- Stands between a hot sealing jaw and the arm that carries it. It passes on the sealing force and holds back heat.
- Datum: the jaw's back face. The carrier's face is 30 mm behind it, and 2 mm of that is kept for adjusting shims on the carrier's side.
- Two M5 screws, 24 mm to each side of the middle, run from the carrier right through into the jaw.
- The carrier's seat is at least 66 mm wide and about 20 mm high; the jaw is 24 mm high.
- The jaw runs at up to 250 °C.
- Force: 2 kN, straight through, 36 times a minute.
- Milk splashes and rinsing.
- 24 a year.

Plastic spacers would insulate better, but most creep under 2 kN at 250 °C and the seal would lose its squeeze. Stainless 304 holds its size, does not rust, and conducts only about 15 W/m K.

The block fills the space left by the shims: 28 mm deep, 66 mm wide and 25 mm high. Two 5.5 mm holes let the M5 screws through.

Two 18 mm cross holes, 20 mm apart, then narrow the heat's path. At their middle about 700 mm² is left of 1,600. Over the whole depth this lowers the flow from about 0.86 to 0.55 W per degree. The force still passes easily: 2,000 / 700 is under 3 N/mm².

All of it is milled and drilled from bar. The cross holes run right through from top to bottom, so they drain.

The model, in FreeCAD:

```python
"""Heat block. x runs from the jaw toward the carrier; the jaw's back face, the datum, is at x = 25."""

import FreeCAD as App
import Part
from FreeCAD import Vector

CLEAR = {4: 4.5, 5: 5.5, 6: 6.6, 8: 9, 10: 11, 12: 13.5}
JAW_DEEP = 25
JAW_BACK = 55
JAW_SCREWS = 24
SHIM = 2  # room for the adjusting shims, on the carrier's side
WAY = {"X": Vector(1, 0, 0), "Z": Vector(0, 0, 1)}


def rod(axis, d, length, start):
    return Part.makeCylinder(d / 2, length, start, WAY[axis])


def both(size, about=0):
    return about - size, about + size


def jaw_block(high):
    block = Part.makeBox(JAW_BACK - SHIM - JAW_DEEP, 66, high, Vector(JAW_DEEP, -33, -high / 2))
    holes = [rod("X", CLEAR[5], JAW_BACK - JAW_DEEP, Vector(JAW_DEEP, y, 0)) for y in both(JAW_SCREWS)]
    return block.cut(holes)


p = jaw_block(25)
middle = (JAW_DEEP + JAW_BACK - SHIM) / 2
p = p.cut([rod("Z", 18, 26, Vector(middle, y, -13)) for y in both(10)])  # narrows the heat's path to less than half at the middle

result = p
Part.show(result)
```
